- Top edge member on one side of a gantry that carries customers' tools over a crop row.
- Datum: the member's middle. Three upright members, 40 mm square, meet it from below at -480, 0 and +480 mm; three cross members, also 40 mm square, meet its inner side at the same places, with their tops level with its top.
- A diagonal brace lands under it beside each outer upright.
- Tools are clamped anywhere along the top, which must be flat. Load: up to 1,000 N at one point between uprights.
- It may stand out at most 50 mm beyond the outer uprights.
- Outdoors, in rain and mud; joined permanently to its neighbours.
- 100 a year.

The rail is a beam with supports every 480 mm, so 440 mm is free between two uprights. A 1,000 N load in the middle gives 1,000 x 440 / 4 = 110 N m at most.

I take 40 x 40 mm square tube in S235, since its faces then meet the neighbours flush and weld without packing. With a 1.5 mm wall the section modulus is about 2,780 mm³, and the stress 40 MPa. A 2 mm wall would add half a kilogram high up on the machine for strength that isn't needed.

The length is 1,000 mm, so the ends finish level with the outer faces of the end uprights. Both ends are sawn square. An open end lets rain and mud into the tube, where paint hardly reaches, and the 1.5 mm wall rusts from inside. So I close each end with a push-in plastic plug for 40 x 40 x 1.5 mm tube, fitted after welding and painting; its head stands out by a few millimetres, well within the 50 mm allowed. There are no holes: tools clamp round the tube, and the top stays flat and unbroken.

CAD program (OpenSCAD, mm):

```openscad
// Long rail.

$fn = 96;

TUBE = 40;
TUBE_WALL = 2;
TUBE_R = 3;
TRUSS_WALL = 1.5;  // this rail's wall; TUBE_WALL and TUBE_R only set its corner radius, in proportion
GANTRY_L = 1000;

length = GANTRY_L;  // a plastic plug closes each sawn end after painting
side = TUBE;
wall = TRUSS_WALL;

function corner_r(wall) = TUBE_R * wall / TUBE_WALL;

module rounded_square(size, r) {
    offset(r = r)
        square(size - 2 * r, center = true);
}

rotate([90, 0, 90])
    linear_extrude(height = length, center = true)
        difference() {
            rounded_square(side, corner_r(wall));
            rounded_square(side - 2 * wall, corner_r(wall) - wall);
        }
```
